Please design the ring that clamps the outer race of a cylinder's thrust bearing into its aluminium cap. When the cylinder pushes, all 300 N lands on this ring.

Datum: the bearing's rear face; distances run backwards from it.

- Bearing outer race: 26 outside, 15.7 inside. Nothing may touch the inner race, which turns at up to 3,000 rpm.
- Cap: an M28 × 1 internal thread from 1.5 to 12. Between 0 and 1.5 there is only a plain 27 bore.
- A locknut, 18 across and 4 long, turns with the shaft right behind the bearing.
- The next part begins at 12.5.

The ring is tightened from behind, with the shaft already in place, and secured with thread lock. 1,500 a year.

A small threaded ring is a bar job: free-cutting steel, turned, threaded and parted off, then drilled for the spanner and blackened.

The cap's thread stops 1.5 short of the bearing, so the ring has a plain nose 3 long and 25.7 across that reaches past it. The 1.5 mm left over is there for tightening.

The bore is 19: it clears the turning 18 locknut by 0.5 all round and keeps the nose on the outer race alone.

The threaded part is 5.5 long. Its front edge, beside the nose, enters the cap first, and a square edge can start crossed in the aluminium. So it has a 0.7 × 45° chamfer, which ends at 26.6 across, just below the thread's root. With the 0.5 chamfer at the rear, that leaves 5.5 - 0.5 - 0.7 = 4.3 full turns. At 300 N the thread shears at 300 / (π × 27 × 4.3 × 0.5) = 1.6 MPa, so grip for the tool matters more than strength.

Two 2 mm holes, 3 deep and 23 apart, take a pin spanner from behind; they lie midway between bore and thread. Total length is 8.5, inside the 12.5 available.

CAD program (CadQuery, mm):

```python
"""Retainer. Z = 0 is its rear face, with the spanner holes; Z runs forward, and the nose meets the bearing's rear face at Z = 8.5."""

import cadquery as cq

EDGE = 0.5
LEAD_IN = 0.7  # chamfer that starts the thread in the cap
FIXED = (10, 26, 12)
RETAINER_D = 28
RETAINER_L = 8.5
RETAINER_NOSE = 3
RETAINER_BORE = 19
PIN_D, PIN_DEEP, PINS = 2, 3, [(11.5, 0), (-11.5, 0)]  # holes for a pin spanner

outer_r = RETAINER_D / 2
nose_r = (FIXED[1] - 0.3) / 2
shoulder = RETAINER_L - RETAINER_NOSE

# half section, chamfered at both ends and at the thread's front edge
body = (
    cq.Workplane("XZ")
    .polyline(
        [
            (RETAINER_BORE / 2, 0),
            (outer_r - EDGE, 0),
            (outer_r, EDGE),
            (outer_r, shoulder - LEAD_IN),
            (outer_r - LEAD_IN, shoulder),
            (nose_r, shoulder),
            (nose_r, RETAINER_L - EDGE),
            (nose_r - EDGE, RETAINER_L),
            (RETAINER_BORE / 2, RETAINER_L),
        ]
    )
    .close()
    .revolve(360, (0, 0, 0), (0, 1, 0))
)

pin_holes = cq.Workplane("XY").pushPoints(PINS).circle(PIN_D / 2).extrude(PIN_DEEP)

result = body.cut(pin_holes)
```
